In a 400 V class servo motor, each side of every coil must be insulated from the iron and from the next phase, in a winding of thermal class 180 that is later potted; this takes 72,000 pieces a year. With the motor's axis as datum and the tooth along x, the tooth's flank lies at y = 5.5 mm, its tip's shoulder at x = 36 mm and the yoke at a radius of 58.5 mm, the neighbouring coil begins at the line 15° from the tooth, and the stack is 152.6 mm long. At each end of the stack the bobbin's end cap carries on the tooth, 11.2 mm wide, between cheeks whose inner faces lie at x = 36 and 56 mm; what stands out of the slot beside the cap has to fit between them. The wires' copper is up to 1.82 mm thick, the first layer centred at y = 6.8 mm between x = 37.35 and 54.63 mm, and the end turns of neighbouring phases also need parting beyond both ends of the stack.

Only 0.39 mm lies between the tooth and the copper of the first layer, so the liner is a film, 0.25 mm thick. PPSU softens only at about 220 °C and can be folded hot; its life at class 180 in the resin has to be proven by test. A steel-rule die cuts the blank.

The film wraps the coil side completely: over the tooth's tip, up the flank, under the yoke and back along the middle of the slot. There the long flap laps the short one by 5 mm, so no gap faces the next phase. Since the neighbour has its own liner, at least two layers part the phases.

The wrap stands 3 mm out of the stack at each end, to lengthen the creepage path. An 18 mm wide strip of the long flap stands out 10 mm and reaches between the end turns.

The model, in FreeCAD:

```python
"""Slot liner. Wraps one side of a coil all round, against the iron and against the next phase; z = 0 is its middle."""

import FreeCAD as App
import Part
from FreeCAD import Vector
from math import cos, radians, sin, tan

TEETH, SHEETS, SHEET_T = 12, 436, 0.35                  # thin sheet, since the flux turns at 200 Hz
CORE_L = SHEETS * SHEET_T
HALF_PITCH = 180 / TEETH
TOOTH_W = 11
TIP_AT = 36
COIL_END = 56
LINER_T, LINER_BEND, SLOT_PLAY, LINER_LAP = 0.25, 0.5, 0.1, 5
OVERHANG, FLAP_OVERHANG = 3, 10                         # of the liner beyond the stack, and of its flap between the phases' end turns
LINER_L = CORE_L + 2 * OVERHANG


def polar(r, angle):
    return r * cos(radians(angle)), r * sin(radians(angle))


def turned(point, angle):
    """The point (x, y, ...) turned about z."""
    c, s = polar(1, angle)
    return (point[0] * c - point[1] * s, point[0] * s + point[1] * c, *point[2:])


def outline(corners, z=0):
    """A face at height z through corners (x, y) or (x, y, radius)."""
    points = [Vector(c[0], c[1], z) for c in corners]
    arcs, spans = [], []                                # spans: where the outline leaves and rejoins its straight sides
    for i, corner in enumerate(corners):
        p = points[i]
        if len(corner) < 3:
            arcs.append(None)
            spans.append((p, p))
            continue
        radius = corner[2]
        u = (points[i - 1] - p).normalize()
        v = (points[(i + 1) % len(points)] - p).normalize()
        half = u.getAngle(v) / 2
        start, end = p + u * (radius / tan(half)), p + v * (radius / tan(half))
        middle = p + (u + v).normalize() * (radius / sin(half) - radius)
        arcs.append(Part.Arc(start, middle, end).toShape())
        spans.append((start, end))
    edges = []
    for i, arc in enumerate(arcs):
        if arc:
            edges.append(arc)
        edges.append(Part.LineSegment(spans[i][1], spans[(i + 1) % len(spans)][0]).toShape())
    return Part.Face(Part.Wire(edges))


def liner_line(inset):
    """The corners of the liner's outer (0) or inner (LINER_T) face, beside the tooth that lies along x:
    from its short flap over the tooth's tip, up its flank and under the yoke, to the end of its long flap, which laps the short one."""
    c, s = polar(1, HALF_PITCH)
    near, far, flank, radius = TIP_AT + SLOT_PLAY + inset, COIL_END - SLOT_PLAY - inset, TOOTH_W / 2 + SLOT_PLAY + inset, LINER_BEND + LINER_T - inset
    outer, inner = SLOT_PLAY / 2 + inset, SLOT_PLAY + LINER_T + inset      # the flaps' distances from the middle of the slot
    flap_end = (TIP_AT + 1) / c
    return [turned((flap_end + LINER_LAP, -inner), HALF_PITCH), (near, (near * s - inner) / c, radius), (near, flank, radius), (far, flank, radius),
            (far, (far * s - outer) / c, radius), turned((flap_end, -outer), HALF_PITCH)]


FLAP_W = 18         # of the long flap, so much stands out between the end turns
FLAP_L = CORE_L + 2 * FLAP_OVERHANG

ends = [Vector(*liner_line(inset)[-1], 0) for inset in (0, LINER_T)]
along = Vector(*polar(FLAP_W, HALF_PITCH), 0)

liner = outline([*liner_line(0), *reversed(liner_line(LINER_T))], -LINER_L / 2).extrude(Vector(0, 0, LINER_L))
flap = outline([(p.x, p.y) for p in (*ends, ends[1] + along, ends[0] + along)], -FLAP_L / 2).extrude(Vector(0, 0, FLAP_L))

result = liner.fuse(flap).removeSplitter()
Part.show(result)
```
